- Job: hold the right front rotor of a 249 g folding drone, and stand on the ground. Make 500,000 a year, as light as possible.
- Datum: vertical fold axis; heights from the ground.
- Frame: faces at 29.6 and 38 mm enclose the root. Stop walls meet the arm 4.3 mm ahead of the axis when open, 2.7 mm inboard when folded 114° rearward.
- Hinge: 2 mm pin. A slider enters from below and turns with the arm: 5.4 mm round, with 1.2 mm keys reaching 3.15 mm, 29° ahead of the arm's line and square to that. Its 5.2 mm spring pushes up with 19 N at 36.95 mm.
- Motor: axis 69.6 mm out. Its base, 7.8 mm in radius, rests at 39.4 mm; three M1.6 screws from below, on a 6 mm radius.
- An upright aerial, 4.2 × 17.2 × 0.5 mm, sits near the ground.
- Two covers, 0.8 mm thick: a strip over the beam's open side, and a leg cover under the motor screws and over the aerial. The leg cover's toe, 3 mm wide, hooks into a slot in the sole.
- Three motor leads and a 0.8 mm coaxial lead leave behind the root.
- Thrust: 1.45 N.

Thrust hardly loads this arm. Fifty millimetres in from the motor the moment is 1.45 × 50 = 72 N mm, under 1 MPa in the section below. Mass, knocks and moulding set the walls, so I use 30% glass-filled nylon, injection moulded, mostly at 0.8 to 1 mm.

The beam is a channel 7 mm wide, 13.6 mm deep near the root and 11.2 mm at the motor. It is open to the rear, so the leads are laid in from the side; small ledges inside seat a closing strip.

The root is 8.15 mm high and fits its gap with 0.25 mm to spare. A keyed bore guides the slider and ends under a 1 mm roof, which takes the spring.

The motor sits in a round well on three pads over a 1 mm floor. Room below gives access to the screws. Outside the well a leg runs down to the ground, with a 3.4 mm deep pocket facing the hinge for the aerial. Knocks remain to be tested.

The part in CadQuery (millimetres):

```python
"""Right front arm."""

from math import atan2, cos, degrees, hypot, radians, sin, tan
import cadquery as cq

WALL = 1  # shells
SKIN = 0.8  # covers, and the walls above and below the cable way
SEAM = 0.1
SHUT_OFF = 3  # lean of the edges along which a mould's halves shut on each other
CLEAR = 1.8
HEAD_SEAM = 38
FRONT_MOTOR = (87.5, -62.5, 43)
FRONT_HINGE, FRONT_FOLD = (26, -30), 114
FRONT_REACH = hypot(FRONT_MOTOR[0] - FRONT_HINGE[0], FRONT_MOTOR[1] - FRONT_HINGE[1])
FRONT_SWEEP = degrees(atan2(FRONT_MOTOR[1] - FRONT_HINGE[1], FRONT_MOTOR[0] - FRONT_HINGE[0]))
ARM_FRONT, ARM_BACK = -4.3, 2.7
FRONT_BEAM = [(8.6, 30.8, 42.2), (20, 29.6, 43.2), (FRONT_REACH - 7.5, 31.7, 42.9)]  # along the arm, underside, top
ROOT_R, ROOT_Z = 4.1, (29.8, HEAD_SEAM - 0.05)  # the hinge spring holds the root up against the frame's upper face
POD_R, POD_BORE, POD_DEPTH, FRONT_POD_Z = 9.7, 8.8, 6.7, 32.5
LEG_TURN, LEG_IN, LEG_OUT = -19, 9.8, 14.5
LEG_POCKET = (2.4, 29.3, 8.4, 3.4)  # bottom, top, width at the top, depth
LEG_HOLLOW = 10.5  # depth of the pocket in the leg's top
SOLE_SLOT = (LEG_IN + 1.2, LEG_IN + 2.6, 1.8)  # from, to, half width
CAM_KEY = 1.2
FRONT_KEYS = (5.4, 3.15, 4)  # diameter, radius over the keys, number
FRONT_RIDGE_TURN = (180 - FRONT_FOLD) / 2
HINGE_PIN = 2
HINGE_BORE = HINGE_PIN + 0.12
BASE_Z = (-3.6, -1.4)
BASE_SCREW_R = 6


def slope(angle):
    return tan(radians(angle))


def polar(radius, angle):
    return radius * cos(radians(angle)), radius * sin(radians(angle))


def whole(half):
    """A symmetrical outline from one half, mirrored in x."""
    return [*half, *[(-p[0], *p[1:]) for p in reversed(half) if p[0]]]


def rect(x0, x1, y0, y1, radius=0):
    return [(x0, y0, radius), (x1, y0, radius), (x1, y1, radius), (x0, y1, radius)]


def turn_z(body, angle):
    return body.rotate((0, 0, 0), (0, 0, 1), angle)


def at_leg(body):
    """Moves a body from the leg's frame to the arm's."""
    return turn_z(body, LEG_TURN).translate((FRONT_REACH, 0, 0))


def outline(points, height=0, inset=0):
    """A wire round a polygon of (x, y) or (x, y, corner radius), with its edges moved in by inset."""
    corners = [cq.Vector(p[0], p[1], height) for p in points]
    if sum(a.x * b.y - a.y * b.x for a, b in zip(corners, corners[1:] + corners[:1])) < 0:
        return outline(points[::-1], height, inset)
    bends = []
    for k, corner in enumerate(corners):
        u = (corner - corners[k - 1]).normalized()
        v = (corners[(k + 1) % len(corners)] - corner).normalized()
        turn = atan2(u.cross(v).z, u.dot(v))
        corner = corner + cq.Vector(0, 0, 1).cross(u + v) * (inset / (1 + u.dot(v)))
        radius = max(points[k][2] - (inset if turn > 0 else -inset), 0.2) if any(points[k][2:]) else 0
        if radius:
            run = radius * tan(abs(turn) / 2)
            middle = corner + (v - u).normalized() * (hypot(radius, run) - radius)
            bends.append([corner - u * run, middle, corner + v * run])
        else:
            bends.append([corner])
    edges = []
    for before, bend in zip(bends[-1:] + bends, bends):
        edges.append(cq.Edge.makeLine(before[-1], bend[0]))
        if len(bend) > 1:
            edges.append(cq.Edge.makeThreePointArc(*bend))
    return cq.Wire.assembleEdges(edges)


def lofted(sections, plane="XY"):
    """A ruled body through outlines drawn at their heights over the plane."""
    body = cq.Solid.makeLoft(sections, True)
    return cq.Workplane(obj=body.moved(cq.Location(cq.Plane.named(plane))))


def pad(points, start, end, draft=0, plane="XY", inset=0):
    """An outline extruded from start to end along the plane's normal; it narrows on the way by the draft angle."""
    first = outline(points, start, inset)
    if draft:
        return lofted([first, outline(points, end, inset + abs(end - start) * slope(draft))], plane)
    body = cq.Solid.extrudeLinear(first, [], cq.Vector(0, 0, end - start))
    return cq.Workplane(obj=body.moved(cq.Location(cq.Plane.named(plane))))


def post(at, d, start, end, draft=0):
    """A round boss or hole, d across at start."""
    height = abs(end - start)
    foot, up = cq.Vector(*at, min(start, end)), cq.Vector(0, 0, 1)
    if not draft:
        return cq.Workplane(obj=cq.Solid.makeCylinder(d / 2, height, foot, up))
    far = d / 2 - height * slope(draft)
    lower, upper = (d / 2, far) if end > start else (far, d / 2)
    return cq.Workplane(obj=cq.Solid.makeCone(lower, upper, height, foot, up))


def keyed(keys, start, end, play=0):
    """A round slider with radial keys, or with play its bore."""
    d, reach, count = keys
    feature = post((0, 0), d + play, start, end, 0.6)
    key = pad(rect(d / 2 - 0.5, reach, -CAM_KEY / 2, CAM_KEY / 2), start, end, 0.6, inset=-play / 2)
    for k in range(count):
        feature = feature.union(turn_z(key, 360 / count * k))
    return feature


def turned(profile):
    """A profile of (radius, z) or (radius, z, corner radius), revolved about z."""
    wire = outline(profile).moved(cq.Location(cq.Plane.named("XZ")))
    return cq.Workplane(obj=cq.Solid.revolve(wire, [], 360, cq.Vector(0, 0, 0), cq.Vector(0, 0, 1)))


ALONG_Y = "XZ"  # sketches in (x, z); depths count toward the nose


def motor_well(draft):
    """The room for a motor's base, with three pads and screw holes; z = 0 is the top of the arm"""
    floor = WALL - POD_DEPTH
    spots = [polar(BASE_SCREW_R, 120 * k) for k in range(3)]
    well = post((0, 0), 2 * (POD_BORE + 2 * slope(draft)), 2, floor, draft)
    seat = pad(rect(BASE_SCREW_R - 2.6, 13, -2.6, 2.6, 2.5), floor, BASE_Z[0], 5)
    for k in range(3):
        well = well.cut(turn_z(seat, 120 * k))
    for at in spots:
        well = well.union(post(at, CLEAR, 0, -9)).union(post(at, 3.5, BASE_Z[0] - 1.2, -9))
    return well


def front_way():
    """The front arm's cable way, open to the rear"""
    way = lofted([
        outline([
            (6, z0 + SKIN),
            (6, z1 - SKIN),
            (ARM_FRONT + 0.9, z1 - 0.95, 0.8),
            (ARM_FRONT + 1.1, z0 + 2.4, 0.8),
            (ARM_FRONT + 2.7, z0 + 0.95, 0.6),
        ], x)
        for x, z0, z1 in ((18.5, *FRONT_BEAM[1][1:]), (FRONT_REACH - POD_R + 0.5, 31.6, 42.9))
    ], "YZ")
    return way.union(pad(rect(ROOT_R + 0.1, 19, ROOT_Z[0] + 2.2, ROOT_Z[1] - 1.1, 0.6), -6, -ARM_FRONT - 1.4, 0.6, ALONG_Y))


def lead_groove():
    """Joins the cable way to the motor well and to the room under it; from the well's floor down it narrows faster"""
    plan = rect(FRONT_REACH - POD_R + 0.1, FRONT_REACH - 6.5, -2.4, 1.6, 0.3)
    top, bottom = FRONT_MOTOR[2], FRONT_POD_Z + SKIN - 0.1
    floor = top - POD_DEPTH + WALL + SEAM
    return pad(plan, top, floor, 0.6).union(pad(plan, floor, bottom, SHUT_OFF, inset=(top - floor) * slope(0.6)))


def leg_section(z):
    shrink = (40 - z) / 55
    return whole([(5.4 - shrink, LEG_IN, 0.6), (5.4 - shrink, LEG_IN + 2, 1.5), (3.4 - shrink / 2, LEG_OUT - shrink * 0.6, 1.3)])


def leg():
    """The leg and its neck; x runs outward from the motor."""
    top = FRONT_MOTOR[2]
    form = lofted([outline(leg_section(z), z) for z in (0, top - 0.05)]).faces("<Z").edges().fillet(0.5)
    neck = (
        pad([(4.5, -8.45), (LEG_IN + 1.8, -5.2), (LEG_IN + 1.8, 5.2), (4.5, 8.45)], top - 0.05, FRONT_POD_Z + 0.05, 1)
        .edges()
        .filter(lambda e: abs(e.tangentAt(0.5).x) > 0.5)
        .fillet(0.7)
    )
    corner = (
        cq.Workplane(cq.Plane(origin=(LEG_OUT, 0, top - 3.8), xDir=(0, 1, 0), normal=(1, 0, 1)))
        .rect(40, 40)
        .extrude(20)
    )
    hollow = pad([(10.2, -3.2, 0.5), (13, -2.2, 0.5), (13, 2.2, 0.5), (10.2, 3.2, 0.5)], top, top - LEG_HOLLOW, 1.5)
    return turn_z(form, -90).union(neck).cut(corner).cut(hollow)


def leg_pocket():
    """The aerial's pocket, open toward the hinge"""
    z0, z1, width, depth = LEG_POCKET
    sides = [(LEG_IN + x, s * (width / 2 - x * slope(1 - LEG_TURN))) for x, s in ((-2, -1), (5, -1), (5, 1), (-2, 1))]
    way = pad(rect(-12, 4, z0, z1), FRONT_REACH + 7.5, FRONT_REACH + 14, 0.6, "YZ")
    return way.intersect(at_leg(pad(sides, z1, 0, 1).intersect(pad(rect(0, LEG_IN + depth, -9, 9), 0, 40))))


def make_left_front_arm():
    top, (low, high) = FRONT_MOTOR[2], ROOT_Z
    arm = lofted([
        outline([
            (ARM_BACK, z0, 0.5),
            (ARM_BACK, z1, 0.5),
            (ARM_FRONT, z1, 1.5),
            (ARM_FRONT + 0.25, z0 + 2, 1.5),
            (ARM_FRONT + 2.4, z0, 1.2),
        ], x)
        for x, z0, z1 in FRONT_BEAM
    ], "YZ")
    arm = (
        arm.cut(pad([(8.4, ARM_FRONT - 0.7), (17.2, ARM_BACK + 0.7), (0, ARM_BACK + 0.7), (0, ARM_FRONT - 0.7)], high, 45, -2))
        .union(post((0, 0), 2 * ROOT_R, high, low, 0.6))
        .union(pad([(0, -3.9), (3, ARM_FRONT), (8.8, ARM_FRONT), (11, -2), (11, ARM_BACK - 0.05), (0, ARM_BACK - 0.05)], high, low, 0.6))
    )
    pod = turned([(0, FRONT_POD_Z), (POD_R - 0.15, FRONT_POD_Z, 0.7), (POD_R, top, 0.5), (0, top)])
    arm = arm.union(pod.translate((FRONT_REACH, 0, 0))).union(at_leg(leg()))
    # Motor well, the room under it and the aerial's pocket
    arm = (
        arm.cut(motor_well(1).translate((FRONT_REACH, 0, top)))
        .cut(post((FRONT_REACH, 0), 2 * POD_BORE - 0.8, 30, top - POD_DEPTH, 1))
        .cut(post((FRONT_REACH, 0), 2 * POD_BORE - 0.2, 30, FRONT_POD_Z + SKIN))
        .cut(leg_pocket())
        .cut(at_leg(pad(rect(*SOLE_SLOT[:2], -SOLE_SLOT[2], SOLE_SLOT[2], 0.3), 0, LEG_POCKET[0] + 0.2)))
    )
    # Cable way, with ledges for its cover
    way = front_way()
    arm = arm.cut(way).cut(lead_groove())
    for x in (22, 39, 56):
        for z in (30.2 + (x - 20) / 20, 40.8):
            ledge = pad(rect(x - 0.45, x + 0.45, z, z + 1.6), SKIN - ARM_BACK, 3.5, plane=ALONG_Y)
            arm = arm.union(ledge.intersect(way))
    arm = (
        arm.cut(pad([(9.4, -2.2, 0.3), (13.6, 1.8, 0.3), (7, 1.8, 0.3), (7, -2.2, 0.3)], high - 0.2, high + 1))
        .cut(pad([(5.4, -3.2, 0.3), (8.2, -3.2, 0.3), (13.2, 1.6, 0.3), (5.4, 1.6, 0.3)], low + 1.3, low - 1, -3))
    )
    # Keyed bore for the sliding cam and its spring
    return (
        arm.cut(turn_z(keyed(FRONT_KEYS, low, high - WALL, SEAM), 90 + FRONT_RIDGE_TURN - FRONT_SWEEP))
        .cut(post((0, 0), FRONT_KEYS[0] + 0.4, low, low + 0.3, 45))
        .cut(post((0, 0), HINGE_BORE, low, high))
    )


result = make_left_front_arm().mirror("XZ")
```
